A jewelry well is lined with 0.5 mm velvet, and this part stiffens the lining along the well's back wall. The velvet is glued down its front, over its top and down its back.

Measured from the left rear corner of the bare well, at the top of the floor's velvet:

- The back wall runs 155 mm to the right rear corner.
- At both corners the velvet carries on round to the next wall, on a bend whose middle line has a 3 mm radius and starts 4 mm from the corner. Nothing stiff may enter the bend.
- A lift-out tray passes overhead, with its underside at 31.5 mm. The finished lining must stay clear of it.
- The lining may stand at most 3 mm off the wall.

Quantity: 3,000 a year, for dry indoor use with no load beyond a finger's touch.

This only has to keep velvet flat and give it a clean edge to fold over, so 1 mm card is enough. With velvet on both faces the lining is 2 mm thick. A steel-rule die cuts the card as a plain rectangle.

The length is 147 mm: 155 less 4 at each corner, so the card stops where the bend starts and never has to be creased. The height is 30.6 mm. The fold over the top adds 0.5, which leaves 0.4 mm under the tray.

The part in CadQuery (millimetres):

```python
"""Back card, in its place in the case.

x = 0 is the middle of the case, y = 0 the outside of its back wall, z = 0 the top of the floor's velvet.
The left rear corner of the bare well is at (-42, -9, 0).
"""

import cadquery as cq

CASE_W, WALL_H = 258, 67
WALL, BACK_WALL = 8, 9
FIT = 0.4  # room round what is routed, sawn or die-cut
INNER_HALF = CASE_W / 2 - WALL
BOARD_T = 7
FIELD = 2  # raised field that locates the walls and houses the partition
FOOT_H = 20
WALL_Z = FOOT_H + BOARD_T
FLOOR_Z = WALL_Z + FIELD
RIM_Z = WALL_Z + WALL_H
CLOTH, CARD = 0.5, 1
LINING = CARD + 2 * CLOTH
FOLD_R = 1.5 * LINING  # each wall has its own card, and only the velvet goes round a corner
TRAY_H = 30
TRAY_DROP = 3
SEAT_Z = RIM_Z - TRAY_DROP - TRAY_H
LEDGE_T = 8
PARTITION_X = -42
LEDGE_H = SEAT_Z - FLOOR_Z
WELL_LINING_H = LEDGE_H - CLOTH - FIT

left, right = PARTITION_X + LINING / 2, INNER_HALF - LEDGE_T - LINING / 2
rear = BACK_WALL + LINING / 2
height = WELL_LINING_H

result = (
    cq.Workplane("XY", origin=(left + FOLD_R, -rear, 0))
    .box(right - left - 2 * FOLD_R, CARD, height - CLOTH, centered=(False, True, False))
)
```
